Inside an indoor care robot, one level part at waist height ties the outer covers to a central 40 x 40 mm column; 50 are needed a year. From the column's axis at the part's underside (x right, y back), two column brackets below offer M5 threads at x ±48, y ±9; the skirt needs four outward M5 fixing faces 132 mm out and 27 mm down, 6 degrees either side of the x axis, and the waist band needs two, front and back, 131.5 mm out and 37 mm up. Two 20 mm cable grommets sit at x ±20, y 56, an amplifier with two M3 screws 22 mm apart at y -60, and warm air must pass upward; the covers' inner wall is at radius 134 mm, they weigh about 4 kg, and any one fixing may take 40 N.

Six fixing faces at two heights could be six brackets, but one sheet with bent tabs does it without extra joints. I laser-cut it from 3.04 mm 5052 aluminium, which bends well, and turn four tabs down for the skirt and two up for the band.

The worst tab is the band's: 40 N x 35.5 mm = 1.4 N m on a section 22 mm wide gives about 42 MPa, well under the alloy's yield. Each tab has a 6.4 mm hole for an M5 clinch nut, drilled after bending, because 3 mm of aluminium is a short thread for covers that come off often.

The disc stops at radius 116 mm, which leaves room for the bends inside the covers. A 41 mm square opening clears the column. Four 44 mm holes between the fixings give about 6,000 mm² for air.

The model, in CadQuery:

```python
"""Waist plate. x and y count from the column's axis, z from the floor: the plate's underside is at z = 692."""

import math
import cadquery as cq

ALU_T = 3.04
CLEAR = {3: 3.4, 4: 4.5, 5: 5.5, 6: 6.6, 8: 9, 10: 11}  # clearance holes
CLINCH = {4: (5.4, 7.9), 5: (6.4, 8.7)}  # clinch nuts: hole, body
WALL = 3
WAIST_R = 137
SKIRT = [(10, 219, 100, 265, 205), (130, 219, 100, 265, 205), (190, 216, 99, 264, 203), (270, 205, 87, 256, 194), (345, 187, 65, 238, 179), (432, 163, 36, 205, 159),
         (500, 149, 17, 172, 147), (560, 142, 7, 150, 141), (640, 138, 1, 138, 138), (700, 137, 0, 137, 137), (760, 137, 0, 137, 137)]
FRONT_PLAN = ((0, 265, 0, 1), (42, 265, 6, 1), (83, 260, 12, 1), (89, 226, 18, 0.6), (93, 192, 25, 0.1), (124, 180, 36, 0), (172, 157, 49, 0), (207, 137, 62, 0), (215, 75, 76, 0), (220, 0, 90, 0))
REAR_PLAN = ((0, 205, 0, 1), (38, 204, 10, 1), (75, 200, 20, 1), (110, 190, 30, 0.8), (142, 175, 40, 0.5), (170, 153, 50, 0.2), (192, 124, 60, 0), (208, 88, 70, 0), (217, 45, 80, 0), (220, 0, 90, 0))
WAIST_BOLT_Z, BOLT_Y = 665, 14
PAD_FITTED = 2.5
BAND_SCREW_Z = 729
COLUMN = 40
ANGLE_HOLE = 28
WAIST_PLATE_Z, WAIST_PLATE_R, TAB_W = 692, 116, 22
GROMMET_HOLE = 20
RISER_HOLES = [(-20, 56), (20, 56)]
AMPLIFIER_Y, SMALL_HOLES = -60, 22
UP = (0, 0, 1)
SIDES = (-1, 1)


def sin(angle):
    return math.sin(math.radians(angle))


def cos(angle):
    return math.cos(math.radians(angle))


def seat(origin, out):
    """A place whose z points out of the face that a part sits on."""
    return cq.Location(cq.Plane(origin, normal=out))


def tab(face, plate_z, width, root, beyond=12):
    """A tab bent from an aluminium plate so that its outer side lies at the place face; root: how far its foot reaches in."""
    out = cq.Vector(face.zDir.x, face.zDir.y, 0).normalized()
    side = cq.Plane(face.origin - face.zDir * (ALU_T / 2), out, out.cross(cq.Vector(UP)))
    rise, lean = plate_z + ALU_T / 2 - side.origin.z, -face.zDir.z / face.zDir.dot(out)
    end = -math.copysign(beyond, rise)
    # The middle of the sheet, and the steps from it to the outside of the bend
    foot, bend, tip = cq.Vector(lean * rise - root, rise, 0), cq.Vector(lean * rise, rise, 0), cq.Vector(lean * end, end, 0)
    half = ALU_T / 2
    over = cq.Vector(0, math.copysign(half, rise), 0)
    aside = cq.Vector(1, -lean, 0).normalized() * half
    miter = (over + aside) * (1 / (1 + over.dot(aside) / half**2))
    return (
        cq.Workplane(side)
        .polyline([foot + over, bend + miter, tip + aside, tip - aside, bend - miter, foot - over])
        .close()
        .extrude(width / 2, both=True)
        .edges(cq.selectors.NearestToPointSelector(side.toWorldCoords(bend + miter).toTuple()))
        .fillet(2 * ALU_T)
        .edges(cq.selectors.NearestToPointSelector(side.toWorldCoords(bend - miter).toTuple()))
        .fillet(ALU_T)
        .edges()
        .filter(lambda e: abs(e.Length() - ALU_T) < 0.01 and abs(e.Center().z - side.origin.z - end) < 0.5)
        .fillet(4)
    )


def row_at(z):
    """The skirt's row at height z, on curves that pass through the rows and never overshoot them."""
    rates = [[(v - u) / (b[0] - a[0]) for u, v in zip(a, b)] for a, b in zip(SKIRT, SKIRT[1:])]
    slopes = [rates[0], *([2 * p * q / (p + q) if p * q > 0 else 0 for p, q in zip(a, b)] for a, b in zip(rates, rates[1:])), rates[-1]]
    k = min(max(sum(r[0] <= z for r in SKIRT) - 1, 0), len(SKIRT) - 2)
    h = SKIRT[k + 1][0] - SKIRT[k][0]
    t = (z - SKIRT[k][0]) / h
    return [(1 + 2 * t) * (1 - t) ** 2 * a + t * (1 - t) ** 2 * h * p + t * t * (3 - 2 * t) * b + t * t * (t - 1) * h * q for a, b, p, q in zip(SKIRT[k], SKIRT[k + 1], slopes[k], slopes[k + 1])]


def corners(plan, z):
    """The plan's corners at height z: they spread from the waist's circle to the hem. Each half faces -y."""
    _, half, flank, nose, tail = row_at(z)
    middle = ((nose if plan is FRONT_PLAN else tail) - WAIST_R) / (plan[0][1] - WAIST_R)
    bearings, points = [-plan[1][2], *[p[2] for p in plan], 180 - plan[-2][2]], []
    for k, (x, y, bearing, share) in enumerate(plan):
        r = 3 * WAIST_R / (1 + 2 * cos((bearings[k + 2] - bearings[k]) / 2) ** 0.5)
        ahead = share * middle + (1 - share) * flank / 100
        aside = (half - WAIST_R) / (SKIRT[0][1] - WAIST_R) if bearing > 45 else ahead
        points.append(cq.Vector(r * sin(bearing) * (1 - aside) + x * aside, -r * cos(bearing) * (1 - ahead) - y * ahead, z))
    points[-1] = cq.Vector((3 * half - points[-2].x) / 2, 0, z)
    return [cq.Vector(-points[1].x, points[1].y, z), *points, cq.Vector(points[-2].x, -points[-2].y, z)]


def on_skirt(plan, z, u):
    """A point of the smooth curve that the corners guide; u counts them from the middle, negative to the left."""
    p = corners(plan, z)
    k = min(int(abs(u)), len(p) - 4)
    t = abs(u) - k
    q = (p[k] * (1 - t) ** 3 + p[k + 1] * (3 * t**3 - 6 * t * t + 4) + p[k + 2] * (-3 * t**3 + 3 * t * t + 3 * t + 1) + p[k + 3] * t**3) * (1 / 6)
    return cq.Vector(math.copysign(q.x, u), q.y, z)


def skirt_normal(plan, z, u):
    return (on_skirt(plan, z, u + 0.01) - on_skirt(plan, z, u - 0.01)).cross(on_skirt(plan, z + 1, u) - on_skirt(plan, z - 1, u)).normalized()


def skirt_bolts(plan, z):
    """The places of a half's left and right bolt at height z, on its outside."""
    low, high = len(plan) - 2, len(plan) - 1
    for _ in range(30):
        u = (low + high) / 2
        low, high = (u, high) if on_skirt(plan, z, u).y < -BOLT_Y else (low, u)
    return [seat(on_skirt(plan, z, s * u), skirt_normal(plan, z, s * u)) for s in SIDES]


REAR = cq.Location((0, 0, 0), (0, 0, 1), 180)
BAND_SCREWS = [seat((0, s * WAIST_R, BAND_SCREW_Z), (0, s, 0)) for s in SIDES]
SHELL_BOLTS = [*skirt_bolts(FRONT_PLAN, WAIST_BOLT_Z), *[REAR * q for q in skirt_bolts(REAR_PLAN, WAIST_BOLT_Z)]]
TABS = [cq.Plane(p * cq.Location((0, 0, -WALL - PAD_FITTED))) for p in (*SHELL_BOLTS, *BAND_SCREWS)]
ANGLE_HOLES = [(s * (COLUMN / 2 + ANGLE_HOLE), y) for s in SIDES for y in (-9, 9)]
AMPLIFIER_FEET = [(s * SMALL_HOLES / 2, AMPLIFIER_Y) for s in SIDES]

plate = (
    cq.Workplane("XY", origin=(0, 0, WAIST_PLATE_Z))
    .circle(WAIST_PLATE_R)
    # Air ways
    .rarray(124, 110, 2, 2)
    .circle(22)
    # The column's brackets' holes and the two cable ways beside it
    .pushPoints(ANGLE_HOLES)
    .circle(CLEAR[5] / 2)
    .pushPoints(RISER_HOLES)
    .circle(GROMMET_HOLE / 2)
    .pushPoints(AMPLIFIER_FEET)
    .circle(3 / 2)
    .extrude(ALU_T)
)

# The column's opening
opening = (
    cq.Workplane("XY", origin=(0, 0, WAIST_PLATE_Z))
    .rect(COLUMN + 1, COLUMN + 1)
    .extrude(ALU_T)
    .edges("|Z")
    .fillet(2)
)
plate = plate.cut(opening)

for face in TABS:
    plate = plate.union(tab(face, WAIST_PLATE_Z, TAB_W, 22))
for face in TABS:
    plate = plate.cut(cq.Workplane(face).circle(CLINCH[5][0] / 2).extrude(-ALU_T))

result = plate
```
